The rim joins the rotor, tyre and two side covers of a scooter's motor wheel. Positions are from the wheel's middle plane.

- Rotor ring: steel, 85.095 to 85.13 mm outside from z = –11.8 to 13.3, then 82.6 mm down to –13.3. It must sit at that depth and drive up to about 105 °C.
- Covers: joint faces at z = ±16.5; spigots 84.94 mm across and 2.9 mm long; sealant at their roots.
- Cover screws: M4, six a side on a 92 mm circle, reaching 6.7 mm past each joint face.
- Tyre: rubber, 89.2 mm free bore, to be stretched about 5%. Six lengthwise grooves of 4 mm radius, centred 44.2 mm from the axis, line up with the screws.
- Loads: 1,275 N from the road, 6.4 N m drive.
- Quantity: 30,000 a year.

Six screws and six tyre grooves share the same angles, so one set of bosses serves both. Each has a 4 mm radius round its screw and stands 3 mm above the 94 mm seat. It gives the thread metal and keys the tyre, while the wall between the bosses is about 4.5 mm, and less at the ends.

A380 is die cast, since bosses and seat then cost no machining. The die parts at the middle of the outside, from which the seat falls 1° each way. The last 5 mm at each end are cones, 1.5 mm lower at the face, which help the tyre to stretch on.

Faces and bore are machined. The bore is 85 JS7, so the ring is at least 0.078 mm tight when cold. A land of 83.5 mm bore, 1.5 mm long, stops the ring's step at z = –11.8. Chamfers of 0.8 mm lead the spigots in and hold the sealant. Threads are 8.5 mm deep in 11 mm holes.

The model, in CadQuery:

```python
"""Rim."""

from math import acos, atan2, cos, hypot, pi, radians, sin, tan
import cadquery as cq

FLANGE_R = 53
STOCK = 0.4                             # left on cast faces that are machined
NOSE = 0.2                              # half the radius that is turned in the land's corner
SCREWS, SCREW_R = 6, 46
SCREW_D = 4
TAP_DRILL, TAP_DEPTH, DRILL_DEPTH = 3.3, 8.5, 11
RIM_HALF, SEAT_R, SEAT_DRAFT = 16.5, 47, 1
KEY_R, KEY_BLEND = 4, 1.5                           # the screw bosses stand 3 above the seat and key the tyre
ENTRY_L, SEAT_ENTRY, KEY_ENTRY = 5, 1.5, 0.8        # cones at both ends of seat and bosses, which stretch the tyre on
BORE_EDGE = 0.8                                     # leads the spigots in and holds the sealant
LAND_D, LAND_L = 83.5, 1.5                          # the ring stops on this land in the rim's bore
RING_OD = 85
RING_HALF = 13.3


def slope(angle):
    return tan(radians(angle))


def polar(r, angle):
    return r * cos(angle), r * sin(angle)


LAND_Z = LAND_L - RING_HALF
WAIST_Z = LAND_Z - LAND_L / 2


def rim_section(z, seat_r, key_r):
    """The seat's circle with the screw bosses, blended into each other."""
    # Centre of the blend beside the boss at angle 0, and where it meets the boss
    blend_r = seat_r + KEY_BLEND
    blend = acos((blend_r**2 + SCREW_R**2 - (key_r + KEY_BLEND) ** 2) / (2 * blend_r * SCREW_R))
    x, y = polar(blend_r, blend)
    share = key_r / (key_r + KEY_BLEND)
    x, y = SCREW_R + (x - SCREW_R) * share, y * share
    side_r, side = hypot(x, y), atan2(y, x)

    step = 2 * pi / SCREWS
    section = cq.Workplane("XY", origin=(0, 0, z)).moveTo(*polar(side_r, -side))
    for i in range(SCREWS):
        a = i * step
        section = (
            section
            .threePointArc(polar(SCREW_R + key_r, a), polar(side_r, a + side))
            .tangentArcPoint(polar(seat_r, a + blend), relative=False)
            .threePointArc(polar(seat_r, a + step / 2), polar(seat_r, a + step - blend))
            .tangentArcPoint(polar(side_r, a + step - side), relative=False)
        )
    return section.close().val()


def rim_casting():
    """The rim as it leaves the die, which parts at its middle outside and at the land inside."""
    high, knee, bore = RIM_HALF + STOCK, RIM_HALF - ENTRY_L, RING_OD / 2 - STOCK
    crown, cone = knee * slope(SEAT_DRAFT), (high - knee) / ENTRY_L
    sections = [
        rim_section(z, SEAT_R + seat, KEY_R + key)
        for z, seat, key in ((0, crown, crown), (knee, 0, 0), (high, -SEAT_ENTRY * cone, -KEY_ENTRY * cone))
    ]
    core = (
        cq.Workplane("XZ")
        .polyline([(0, -high), (bore, -high), (LAND_D / 2 - STOCK, WAIST_Z), (bore, high), (0, high)])
        .close()
        .revolve(360, (0, 0), (0, 1))
    )
    return cq.Workplane(obj=cq.Solid.makeLoft(sections, True)).mirror("XY", union=True).cut(core)


def make_rim():
    # Both faces, and the bore for the rotor ring and both spigots, with its land
    bore, land, edge = RING_OD / 2, LAND_D / 2, BORE_EDGE
    turned = (
        cq.Workplane("XZ")
        .moveTo(bore, edge - RIM_HALF)
        .lineTo(bore + edge, -RIM_HALF)
        .lineTo(FLANGE_R, -RIM_HALF)
        .lineTo(FLANGE_R, RIM_HALF)
        .lineTo(bore + edge, RIM_HALF)
        .lineTo(bore, RIM_HALF - edge)
        .lineTo(bore, LAND_Z + 2 * NOSE)
        .tangentArcPoint((bore - 2 * NOSE, LAND_Z), relative=False)
        .lineTo(land, LAND_Z)
        .lineTo(land, -RING_HALF)
        .lineTo(bore, -RING_HALF)
        .close()
        .revolve(360, (0, 0), (0, 1))
    )
    rim = rim_casting().intersect(turned)
    for face in (">Z", "<Z"):
        rim = (
            rim.faces(face)
            .workplane(origin=(0, 0, 0))
            .polarArray(SCREW_R, 0, 360, SCREWS)
            .cboreHole(TAP_DRILL, SCREW_D, TAP_DEPTH, DRILL_DEPTH)
        )
    return rim


result = make_rim()
```
